Two hoists lift a facade cradle. This shaft carries torque from a gear to the rope sheave in one of them. Positions run along the axis from the sheave's middle.

- Sheave: from −20 to 20, bore 40, two opposite keys 12 × 8 × 36.
- Bearings: 35 bore, 17 wide, one against each end of the sheave.
- Gear: bore 35, teeth from 48 to 78, hub reaching back to the bearing at 37. Two opposite keys 10 × 8 × 36, centred at 58. A washer and an M10 bolt hold it from the end.
- Torque: 535 N m steady, 800 N m at starts. The gear's pitch radius is 108. The rope pulls 5 kN across the sheave's middle.
- The drive reverses under load. The bearings are sealed; the gear runs in grease.
- 60 are needed a year.

The shaft turns both ways, but the hanging cradle keeps its torque in one sense. 800 N m through keys calls for a strong, tough steel, so I turn the shaft from quenched and tempered 42CrMo4 bar.

The sheave seat is 39.96. Its shoulders locate both bearings, whose journals have 0.02 of interference. Beyond them the gear seat drops to 34.96, so the bearing slides over it freely before it is pressed home.

All key seats are 5 deep. At the gear, two keys share 800/0.0175 = 46 kN. Over 26 of straight length each, that is 176 MPa on the shaft; a single key would give 352. The core left between the seats is 25 across and carries 800 N m at 261 MPa in shear. The teeth's 7.9 kN, 23 beyond the seats' inner ends, adds 118 MPa in bending; this steel bears both.

The shaft ends at 77.5, half a millimetre inside the gear's face, so the washer clamps the gear and not the shaft. The M10 hole is 22 deep.

The part in CadQuery (millimetres):

```python
"""Sheave shaft."""

import cadquery as cq

LEAD_IN = 0.5
PRESS = 0.02
SLIP = 0.04
SHEAVE_BORE = 40
GEAR_W = 30
GEAR_Y = 48
JOURNAL = 35
BEARING_W = 17
HOIST_GAP = 40
KEY_L = 36
WHEEL_KEY = (10, 8, 5)
SHEAVE_KEY = (12, 8, 5)
WHEEL_KEY_Y = 58


def turned(profile):
    """The body that a half section (radius, z) sweeps about z."""
    return cq.Workplane("XZ").polyline(profile).close().revolve(360, (0, 0), (0, 1))


def key_seat(body, key, diameter, z, length=KEY_L, sides=(1,)):
    """Cuts a round-ended seat into a shaft's +x side (1) or its -x side (-1)."""
    for side in sides:
        seat = cq.Workplane("YZ", origin=(side * (diameter / 2 - key[2]), 0, z))
        body = body.cut(seat.slot2D(length, key[0], 90).extrude(side * diameter))
    return body


j, s, w = (JOURNAL + PRESS) / 2, (SHEAVE_BORE - SLIP) / 2, (JOURNAL - SLIP) / 2
side, end = HOIST_GAP / 2, GEAR_Y + GEAR_W - 0.5
shaft = turned([(0, -side - BEARING_W), (j - 1, -side - BEARING_W), (j, 1 - side - BEARING_W), (j, -side), (s, -side), (s, side - LEAD_IN), (s - LEAD_IN, side), (j, side),
                (j, side + BEARING_W - 1), (w, side + BEARING_W - 0.5), (w, end - 1), (w - 1, end), (0, end)])
shaft = key_seat(shaft, SHEAVE_KEY, SHEAVE_BORE, 0, sides=(1, -1))
shaft = key_seat(shaft, WHEEL_KEY, JOURNAL, WHEEL_KEY_Y, sides=(1, -1))
shaft = shaft.faces(">Z").workplane(origin=(0, 0, end)).hole(10, 22)

result = shaft
```
